Front half of a toy astronaut's round helmet. Datum: the helmet's middle; y runs backward, z up.

- **Rear half:** meets yours at y = 0, with a 0.85 mm skin outside a 1.7 mm deep step. Its four posts, at x and z = ±27, take 5.2 mm bosses ending at y = −6.
- **Visor:** oval edge 100.5 × 96.0 mm, centred at z = 1.5, resting at y = −18. Three screw bosses on a 40 mm radius, one at the top.
- **Lamp:** 5 mm LED on the visor's centre line; board face at y = −8.7, its screw 8.5 mm to the side.
- **Ear caps:** oval necks 22.8 mm deep, 25.6 mm high, in flats at x = ±52.8; they grip a 1.8 mm wall.
- **Torso:** a trough of 130 mm radius that runs front to back, lowest at z = −48.6, with a 24.2 × 18.2 mm oval hole in a 1.8 mm wall. The torso's two halves also meet at y = 0, and close round the neck. Four 1.1 mm wires, for speaker and lamp, come up through it. The head must not turn or pull out.

Stay within 67 mm of the datum. Load: 110 N down for 10 s. 50,000 a year.

A ball shape suits the push from above, so the shell is a 110 mm sphere with 1.8 mm walls, moulded in ABS, which is tough when dropped. A crest rises to 61 mm, with eight short grooves in its face.

Behind the visor the shell is closed by a flat 1.8 mm wall at y = −18. It stiffens the open front, carries the visor's three screws and has a 5.4 mm hole for the LED. A ring 1.7 mm wide stands 3 mm ahead of it and hides the visor's edge with 0.2 mm of play.

At the seam a lip 1.5 mm high fits behind the rear half's skin and keeps the halves in line. Four bosses take the screws from behind; a fifth holds the lamp board.

The half neck is oval, 24 by 18 mm when closed, so the head cannot turn. Its 30 by 24 mm flange sits under the torso's wall and stops it pulling out. The strength under 110 N is still to be tested.

CAD program (CadQuery, mm):

```python
"""Helmet front."""

import math
import cadquery as cq

LEFT, RIGHT = 1, -1  # the robot's sides, along x
WALL = 1.8  # outer shells
DRAFT = 1.0
RIB_DRAFT = 0.6
PLAY = 0.2  # between mouldings that fit together
SKIN = 0.85
LIP_PLAY = 0.1
LIP_H = 1.5
PILOT_D = 2.1
SCREW_HOLE_D = 2.9
BOSS_D = 5.2
HELMET_Z, HELMET_R = 219.0, 55.0  # the middle's height above the ground, from which SADDLE_Z and NECK_BOTTOM are measured too; radius
VISOR_Z = 1.5  # above the helmet's middle
VISOR_Y = -18.0
RING_RX, RING_RZ, RING_W, RING_Y = 52.2, 49.9, 1.7, -21.0
CREST = [(18.5, 49.0), (12.0, 61.0)]  # half width and radius at the crest's root and top
CREST_SWEEP = 50  # degrees ahead from the top, where the face cuts it off
CREST_GROOVES, CREST_PITCH = 8, 2.9
EAR_X = 52.8
EAR_NECK, EAR_FLANGE = (11.4, 12.8), (13.0, 14.4)  # half depth and half height: oval, so that the cap can't turn
HELMET_SCREWS = [(x, -6, z) for x in (-27, 27) for z in (-27, 27)]
VISOR_SCREWS = [(40 * math.cos(math.radians(a)), VISOR_Z + 40 * math.sin(math.radians(a))) for a in (90, 210, 330)]
SADDLE_R, SADDLE_Z = 130.0, 170.4  # the shallow trough in which the helmet sits on the torso
NECK, NECK_FLANGE, NECK_BOTTOM = (12.0, 9.0), (15.0, 12.0), 166.2  # half width and half depth: oval, so that the head can't turn
LAMP_SCREW_X = 8.5

BACK = (0, 1, 0)
AHEAD = (0, -1, 0)


def lean(degrees):
    return math.tan(math.radians(degrees))


def beyond(at, way):
    """All that lies past a plane."""
    return cq.Workplane(cq.Plane(at, (1, 0, 0), way)).box(600, 600, 400, centered=(True, True, False))


def boss(tip, length=30.0, pilot_d=PILOT_D):
    """A screw boss with its pilot hole. It runs ahead from its tip."""
    r, pilot = BOSS_D / 2, pilot_d / 2
    profile = [
        (pilot + 0.3, 0),
        (r - 0.3, 0),
        (r, -0.3),
        (r + length * lean(RIB_DRAFT), -length),
        (pilot - length * lean(RIB_DRAFT), -length),
        (pilot, -0.3),
    ]
    return cq.Workplane("XY", origin=tip).polyline(profile).close().revolve(360, (0, 0, 0), (0, 1, 0))


def saddle(deeper, draft):
    """The trough between helmet and torso."""
    r = SADDLE_R + deeper
    return (
        cq.Workplane("XY", origin=(0, 0, SADDLE_Z + SADDLE_R - HELMET_Z))
        .polyline([(0, 3), (r - 3 * lean(draft), 3), (r + 70 * lean(draft), -70), (0, -70)])
        .close()
        .revolve(360, (0, 0, 0), (0, 1, 0))
    )


def across_seam(body, height):
    """A body's outline at the seam, drawn straight across it."""
    outline = body.val().intersect(cq.Face.makePlane(300, 300, (0, 0, 0), BACK)).Faces()[0]
    slab = cq.Solid.extrudeLinear(outline, cq.Vector(0, PLAY + height, 0))
    return cq.Workplane(obj=slab).translate((0, -PLAY, 0))


def helmet_body(wall=0.0):
    """Half of the helmet with its crest, ear flats and neck, wall inside its skin. A hollow one runs past the seam."""
    (root_x, root_r), (top_x, top_r) = CREST
    root, top = (root_x - 1.15 * wall, root_r), (top_x - 0.6 * wall, top_r - wall)
    section = (
        cq.Sketch()
        .polygon([root, top, (-top[0], top[1]), (-root[0], root[1]), root])
        .vertices(">Y")
        .fillet(4 - wall)
        .reset()
    )
    crest = (
        cq.Workplane("XZ")
        .placeSketch(section)
        .revolve(CREST_SWEEP - wall + 10, (0, 0, 0), (1, 0, 0))
        .rotate((0, 0, 0), (1, 0, 0), -10)
    )
    body = cq.Workplane("XZ").sphere(HELMET_R - wall).union(crest)
    flat = EAR_X - wall
    for s in (LEFT, RIGHT):
        body = body.cut(
            cq.Workplane("XZ")
            .polyline([(s * flat, 0), (s * (flat - 30 * lean(DRAFT)), 30), (s * 70, 30), (s * 70, 0)])
            .close()
            .revolve(360, (0, 0, 0), (1, 0, 0))
        )
    neck = (
        cq.Workplane("XY", origin=(0, 0, NECK_BOTTOM - HELMET_Z - wall))
        .ellipse(NECK[0] - wall, NECK[1] - wall)
        .extrude(10 + wall)
    )
    return (
        body.intersect(saddle(-PLAY / 2 - wall, -RIB_DRAFT))
        .cut(beyond((0, VISOR_Y + (wall or -0.5), 0), AHEAD))
        .union(neck)
        .cut(beyond((0, 0.5 if wall else 0, 0), BACK))
    )


def neck_flange():
    return (
        cq.Workplane("XY", origin=(0, 0, NECK_BOTTOM - HELMET_Z))
        .ellipse(*NECK_FLANGE)
        .extrude(5)
        .cut(saddle(PLAY + WALL, RIB_DRAFT))
        .cut(beyond((0, 0, 0), BACK))
    )


def under_neck():
    """It leans from the seam, to give the neck's end its draft."""
    return beyond((0, 0, NECK_BOTTOM - HELMET_Z), (0, -lean(RIB_DRAFT), -1))


def lip(gaps):
    """On the rim of a front shell. It stops for the openings. A gap: x, z, width, height."""
    rim = across_seam(helmet_body(SKIN + LIP_PLAY), LIP_H).cut(across_seam(helmet_body(WALL - 0.05), LIP_H + 1))
    for x, z, width, height in gaps:
        rim = rim.cut(cq.Workplane("XY").box(width + 2 * PLAY, 5, height + 2 * PLAY).translate((x, 1.5, z)))
    return rim


HELMET_GAPS = [(0, NECK_BOTTOM - HELMET_Z, 2 * NECK_FLANGE[0] + 1, 20), *((s * EAR_X, 0, 10, 2 * EAR_FLANGE[1] + 1) for s in (LEFT, RIGHT))]
VISOR_LAMP_Y = VISOR_Y + WALL + 7.5

room = helmet_body(WALL)
for tip in (*HELMET_SCREWS, (LAMP_SCREW_X, VISOR_LAMP_Y, VISOR_Z)):
    room = room.cut(boss(tip))

ring = (
    cq.Workplane("XZ", origin=(0, VISOR_Y + 1, VISOR_Z))
    .ellipse(RING_RX + 0.1, RING_RZ + 0.1)
    .workplane(offset=VISOR_Y + 1 - (RING_Y + 0.5))
    .ellipse(RING_RX, RING_RZ)
    .workplane(offset=0.5)
    .ellipse(RING_RX - 0.5, RING_RZ - 0.5)
    .loft(ruled=True)
)

helmet = helmet_body().union(ring).union(neck_flange()).cut(room).cut(under_neck())

# seat of the visor
helmet = helmet.cut(
    cq.Workplane("XZ", origin=(0, VISOR_Y, VISOR_Z)).ellipse(RING_RX - RING_W, RING_RZ - RING_W).extrude(5)
)

# grooves in the crest's face
helmet = helmet.cut(
    cq.Workplane("XZ", origin=(0, VISOR_Y, CREST[1][1] - 6.6))
    .rarray(CREST_PITCH, 1, CREST_GROOVES, 1)
    .slot2D(3.6, 1.2, 90)
    .extrude(1)
)

helmet = helmet.cut(
    cq.Workplane("XZ", origin=(0, VISOR_Y + 3, 0)).pushPoints(VISOR_SCREWS).circle(SCREW_HOLE_D / 2).extrude(4)
)

# for the 5 mm LED
helmet = helmet.cut(cq.Workplane("XZ", origin=(0, VISOR_LAMP_Y - 1, VISOR_Z)).circle(5.4 / 2).extrude(9))

# ear holes
for s in (LEFT, RIGHT):
    helmet = helmet.cut(
        cq.Workplane("YZ", origin=(s * EAR_X, 0, 0))
        .ellipse(EAR_NECK[0] + 0.1, EAR_NECK[1] + 0.1)
        .extrude(3, both=True)
    )

result = helmet.union(lip(HELMET_GAPS))
```
